Your part closes a power diode and holds the glass round its terminal. All heights are from the top of the steel ring it is welded to.

- The ring is 17 mm outside with a 13.2 mm bore. Stay within 8.6 mm of the axis, as a spanner passes outside.
- A copper pedestal, 13 mm across, rises to 1.55 mm and can centre the cap.
- A live strap stands inside, reaching 5.1 mm from the axis and 4.35 mm high. Keep 1 mm away.
- A metal sleeve, 5.2 mm outside, stands on the axis from 5.6 to 8 mm. At least 2 mm of glass must surround it, fused near 970 °C.
- The terminal is worked from outside above 8.3 mm.

The chip's solder melts near 300 °C, so closing must be quick and local. The case stays gas tight from -65 to 180 °C under a 90 N axial pull. Volume is 200,000 a year.

Glass is strong only when squeezed, so the roof decides this part. Steel shrinks more than glass as it cools. A roof 2.2 mm thick, 15.2 mm outside round a 10.4 mm hole, makes a stout ring that grips the glass. The hole leaves 2.6 mm of glass round the sleeve.

Below the roof the wall is 1 mm. Its 13.2 mm bore fits the pedestal with 0.1 mm a side and clears the strap by 1.5 mm. The top ends at 8 mm, below the terminal's working zone.

The cap is projection welded in one pulse. A ridge on a 16 mm circle, 0.2 mm high and 0.2 mm wide at its tip, concentrates the current. It lies under the open part of the 16.8 mm flange, where the electrode presses.

C10C steel is soft enough to form cold: a slug is extruded backward into a cup, flange and ridge are upset, and the roof is pierced. Nickel plating follows the furnace.

The part in build123d (millimetres):

```python
"""Cap. The thick roof is the ring of a compression seal: it shrinks onto the whole height of the glass.

z = 0 is the flange's underside, which the ridge holds 0.2 mm above the steel ring until the weld.
"""

from build123d import *

CAP_D, CAP_H, CAP_R = 15.2, 7.8, 1
FLANGE_D, FLANGE_T, FLANGE_R = 16.8, 0.4, 0.2
CAP_BORE, BORE_R, ROOF_T = 13.2, 0.4, 2.2
RIDGE_D, RIDGE_W, RIDGE_H = 16, 0.2, 0.2  # projection under the flange, as it stands before the weld
GLASS_D = 10.4


def corner(section, radius, height):
    """That vertex of a half section."""
    return section.vertices().sort_by_distance((radius, height, 0))[0]


roof = CAP_H - ROOF_T
with BuildPart() as cap:
    with BuildSketch(Plane.XZ) as section:
        Polygon((CAP_BORE / 2, 0), (FLANGE_D / 2, 0), (FLANGE_D / 2, FLANGE_T), (CAP_D / 2, FLANGE_T), (CAP_D / 2, CAP_H),
                (GLASS_D / 2, CAP_H), (GLASS_D / 2, roof), (CAP_BORE / 2, roof), align=None)
        fillet(corner(section, CAP_D / 2, FLANGE_T), FLANGE_R)
        fillet(corner(section, CAP_D / 2, CAP_H), CAP_R)
        fillet([corner(section, CAP_BORE / 2, height) for height in (0, roof)], BORE_R)
        with Locations((RIDGE_D / 2, 0)):
            Trapezoid(RIDGE_W + 2 * RIDGE_H, RIDGE_H, 45, rotation=180, align=(Align.CENTER, Align.MIN))
    revolve(axis=Axis.Z)

result = cap.part
```
